A drone's satellite receiver and compass sit in one 90 g head, which must stand clear of the supply leads below it. Please design the post between a clamp on the arm stub and this head.

Datum: the clamp's top face, z up. The clamp has a 13 mm bore, open below, with a 3.2 mm cross hole 4 mm under the face. The head's neck is 20 mm across, with a 13 mm bore 10 mm deep and a 3.2 mm cross hole 4 mm above its lower end. Both cross screws are M3 and come from the same side. They set the compass's heading, so the two ends must agree.

The head's neck may end anywhere from 50 to 120 mm above the datum. A 3 mm lead runs down the middle with its plug on, under 9 mm across. Landings reach 3 g; the blades shake it at up to 127 Hz. Nothing magnetic. Rain. 120 a year.

A compass rules out plain steel, and the lead asks for a hollow post, so I turn it from 6061-T6 bar with a 9 mm bore right through.

I keep it short, 60 mm between its two seats, because a short post is stiff. The 16 mm stem has 2,900 mm⁴; with the head's weight about 80 mm up, that gives some 1,170 N/mm and, on a rigid clamp, a natural frequency above 500 Hz, far over the blades' 127 Hz. At 3 g the head pulls with under 3 N, so strength does not matter.

Both ends are plain pilots of 12.95 mm, 9 mm long, with 0.05 mm of play in their 13 mm bores. A screwed end would stop at any angle; a pilot with a cross screw does not. The two M3 holes, 4 mm from each seat, are drilled in one jig on one side, so they fix the heading. A 20 mm foot, 12 mm high, spreads the load on the clamp.

The model, in FreeCAD:

```python
"""Mast."""

import FreeCAD as App
import Part
from FreeCAD import Vector

LEAD_IN = 0.5  # chamfer of a bore or an end that is put together
MAST_D, MAST_FOOT_D, MAST_FOOT_H, MAST_H, MAST_BORE = 16, 20, 12, 60, 9
MAST_PILOT, MAST_PLAY, MAST_STUD, MAST_SCREW_AT = 13, 0.05, 9, 4  # a plain pilot and a cross screw at each end set the compass's heading


def turned(*rows):
    """A half section through (diameter, height) rows, to revolve about Z."""
    points = [Vector(d / 2, 0, z) for d, z in rows]
    return Part.Face(Part.makePolygon(points + points[:1]))


MAST_END, MAST_TOP = MAST_PILOT - MAST_PLAY, MAST_H + MAST_STUD
MAST_FOOT = ((MAST_END - 1, -MAST_STUD), (MAST_END, LEAD_IN - MAST_STUD), (MAST_END, 0), (MAST_FOOT_D, 0))
MAST_STEM = ((MAST_FOOT_D, MAST_FOOT_H - 2), (MAST_D, MAST_FOOT_H), (MAST_D, MAST_H), (MAST_END, MAST_H), (MAST_END, MAST_TOP - LEAD_IN), (MAST_END - 1, MAST_TOP))
MAST_SCREWS = [Vector(-MAST_END / 2, 0, z) for z in (-MAST_SCREW_AT, MAST_H + MAST_SCREW_AT)]

section = turned(*MAST_FOOT, *MAST_STEM, (MAST_BORE, MAST_TOP), (MAST_BORE, -MAST_STUD))
mast = section.revolve(Vector(0, 0, 0), Vector(0, 0, 1), 360)
for place in MAST_SCREWS:
    mast = mast.cut(Part.makeCylinder(3 / 2, MAST_END / 3, place, Vector(1, 0, 0)))

result = mast
Part.show(result)
```
